Beside a robot arm's foot, its connector stands on a housing roof where people could knock it. A cover is needed, which also offers two service sockets. The datum is the arm's vertical axis and the roof's top.

- Arm foot: 130 mm radius. Its lead leaves toward -x in a rubber sleeve of 23.8 mm, centred at y = 0, 18 mm above the roof, and ends at x = -144.
- Connector at (-245, 24): 46 mm across, 50 mm high, outlet toward the foot as far as x = -207.
- Roof holes for M5 screws from below at (-305, 35) and (-165, -35). No screws may show outside.
- Two sockets with M22 necks, 22 mm deep behind the wall, heads up to 36 mm, facing -y, wired through the roof at (-250, -24).
- It must go on and come off with the lead plugged in.
- Indoors.
- 200 a year.

The lead is already plugged in when the cover goes on, so the cover must come straight down over it. That asks for a box open below, with a slot in the wall toward the foot. The slot is 24 mm wide, fits closely round the sleeve and ends in a half circle over it.

The box is 199 × 120 mm and 62 mm high, of 2 mm DC01. Inside, 10 mm remain above the connector, and the end wall stays 6 mm off the arm's foot. One laser-cut blank folds down on four sides; at each corner a 2 mm slit stays open, with a 4 mm notch at the bends, which indoors needs no weld.

Two 7.1 mm holes in the top take pressed-in standoffs that reach the roof, where the screws come from below. The sockets' 22.5 mm holes lie 80 mm apart and 25 mm above the roof, so that a 36 mm head clears it by 7 mm.

CAD program (CadQuery, mm):

```python
"""Cable box. x and y count from the arm's vertical axis, z from the floor: the roof's top lies at HOUSING_TOP."""

import cadquery as cq

FOOT_Z = 1045
FOOT_CABLE_Z = 20
HOUSING_TOP = 1047
PANEL_HOLE = 22.5
BOX_X0, BOX_X1, BOX_W, BOX_H, BOX_T, BOX_STUDS, BOX_SOCKETS = -335, -136, 120, 62, 2, ((-305, 35), (-165, 35)), (-290, -210)
BOX_OUTLET_D = 24
STANDOFF_D = 7.1


def block(length, width, height, radius):
    """A block along x that stands on the roof, with its long top edges rounded."""
    return (
        cq.Workplane("XY", origin=(0, 0, HOUSING_TOP))
        .box(length, width, height, centered=(True, True, False))
        .edges("|X and >Z")
        .fillet(radius)
    )


def bent(length, width):
    """A sheet bent to a channel along x, open below."""
    return block(length, width, BOX_H, r).cut(block(length, width - 2 * BOX_T, BOX_H - BOX_T, r - BOX_T))


BOX_SPOTS = [(x, side * y) for (x, y), side in zip(BOX_STUDS, (1, -1))]

r, z = 2 * BOX_T, HOUSING_TOP + BOX_H
length, middle = BOX_X1 - BOX_X0, (BOX_X0 + BOX_X1) / 2

sides = (
    cq.Workplane("XY", origin=(0, 0, HOUSING_TOP))
    .pushPoints([(0, side * (BOX_W - BOX_T) / 2) for side in (-1, 1)])
    .box(length - 2, BOX_T, BOX_H - r - 2, centered=(True, True, False))
)
box = (
    bent(length - 2 * r, BOX_W)
    .union(bent(BOX_W - 2 * r, length).rotate((0, 0, 0), (0, 0, 1), 90))
    .union(sides)
    .translate((middle, 0, 0))
)

sockets = (
    cq.Workplane("XZ", origin=(0, -BOX_W / 2, 0))
    .pushPoints([(x, HOUSING_TOP + 25) for x in BOX_SOCKETS])
    .circle(PANEL_HOLE / 2)
    .extrude(-BOX_T)
)
studs = (
    cq.Workplane("XY", origin=(0, 0, z))
    .pushPoints(BOX_SPOTS)
    .circle(STANDOFF_D / 2)
    .extrude(-BOX_T)
)
# open below, so that the box goes on over the arm's lead
outlet = (
    cq.Workplane("YZ", origin=(BOX_X1, 0, HOUSING_TOP))
    .slot2D(2 * (FOOT_Z + FOOT_CABLE_Z - HOUSING_TOP) + BOX_OUTLET_D, BOX_OUTLET_D, 90)
    .extrude(-BOX_T)
)

result = box.cut(sockets).cut(studs).cut(outlet)
```
